Eight coils of 0.87 mm enamelled wire turn round the front end of a motor's stator, and this one piece must keep them off the steel's edges and out of the rotor's and end cap's way, at up to 130 °C. From the stator's front face and axis, the pole necks are 7 mm wide and 45 degrees apart, each coil lies six wires wide from 18.3 to 24.1 mm out and stacks three layers high at the front, and film liners 0.25 mm thick stand 0.5 mm out of the slots, whose outer flats lie at 24.9 mm. The cap leaves an octagonal ring 8.5 mm deep, 51.6 mm across flats at the stator and narrowing by 3.5 degrees a side, round a hub of 33 mm that widens to 34 mm; 5,000 are needed a year.

One ring with eight arms is quicker to fit than eight loose pieces, and moulding makes it in one shot. Glass-filled PA6 of V0 grade stays stiff at the winding's temperature.

An arm 7 mm wide and 1.5 mm high covers each neck. Its upper edges are rounded to 0.75 mm, so the wire isn't bent over a sharp corner. An inner guard at each pole and a common octagonal outer wall, both 1 mm thick, leave about 6 mm between them for six wires. They rise 7.3 mm from the steel: above the third layer, which tops out near 6 mm, and 1.2 mm short of the cap's floor.

The guards start 0.7 mm above the steel and so clear the liners' 0.5 mm cuffs. Tongues reach 2.5 mm into the slots' outer corners and centre the ring before any wire holds it. They taper by 3 degrees to enter easily; the guards have 0.6 degrees of draft.

The part in CadQuery (millimetres):

```python
"""Slot insulator."""

import math
import cadquery as cq

POLES = 8
POLE_PITCH = 360 / POLES
YOKE = 24.9
NECK = 7
LINER_T = 0.25
LINER_PLAY = 0.02
FOOT_H, ARM_H, NECK_R = 0.7, 1.5, 0.75
GUARD_OUT, GUARD_IN, GUARD_WALL, GUARD_W, GUARD_DRAFT, GUARD_R = 25.2, 17.25, 1, 9.7, 0.6, 1.6
FRONT_GUARD_H = 7.3
BLOCK, TONGUE, TONGUE_L, TONGUE_DRAFT = (23.1, 6.75), (23.5, 7.6), 2.5, 3  # inner corners of the block over each slot, and of its tongue in the slot


def tan(angle):
    return math.tan(math.radians(angle))


def polar(radius, angle):
    return radius * math.cos(math.radians(angle)), radius * math.sin(math.radians(angle))


def turned(point, angle):
    """A point (x, y) turned about z."""
    c, s = polar(1, angle)
    return point[0] * c - point[1] * s, point[0] * s + point[1] * c


def octagon(apothem):
    return cq.Sketch().regularPolygon(apothem / math.cos(math.radians(POLE_PITCH / 2)), POLES, POLE_PITCH / 2)


def slot_middle(x):
    return x, x * tan(POLE_PITCH / 2)


def corner_block(corner, back):
    """An outline in the slot's outer corner, from an inner corner out to the distance back."""
    x, y = corner
    return (
        cq.Workplane("XY", origin=(0, 0, FOOT_H))
        .polyline([corner, (back, y), slot_middle(back), turned((back, -y), POLE_PITCH), turned((x, -y), POLE_PITCH)])
        .close()
    )


height = FRONT_GUARD_H

arm = (
    cq.Workplane("XY", origin=(GUARD_IN + GUARD_WALL / 3, 0, 0))
    .box(GUARD_OUT - GUARD_IN - 2 * GUARD_WALL / 3, NECK, ARM_H, centered=(False, True, False))
    .edges("|X and >Z")
    .fillet(NECK_R)
)
guard = (
    cq.Workplane("XY", origin=(GUARD_IN + GUARD_WALL / 2, 0, FOOT_H))
    .rect(GUARD_WALL, GUARD_W)
    .extrude(height - FOOT_H, taper=GUARD_DRAFT)
)
pole = arm.union(guard)
block = corner_block(BLOCK, GUARD_OUT - GUARD_WALL / 2).extrude(height - FOOT_H, taper=GUARD_DRAFT)
tongue = corner_block(TONGUE, YOKE - 2 * LINER_PLAY - LINER_T).extrude(-(FOOT_H + TONGUE_L), taper=TONGUE_DRAFT)

body = (
    cq.Workplane("XY", origin=(0, 0, FOOT_H))
    .placeSketch(octagon(GUARD_OUT).vertices().fillet(GUARD_R))
    .extrude(height - FOOT_H, taper=GUARD_DRAFT)
)
inside = (
    cq.Workplane("XY", origin=(0, 0, height))
    .placeSketch(octagon(GUARD_OUT - GUARD_WALL + (height - FOOT_H) * tan(GUARD_DRAFT)))
    .extrude(-(height - FOOT_H), taper=GUARD_DRAFT)
)
body = body.cut(inside)
for k in range(POLES):
    for feature in (pole, block, tongue):
        body = body.union(feature.rotate((0, 0, 0), (0, 0, 1), k * POLE_PITCH))

result = body
```
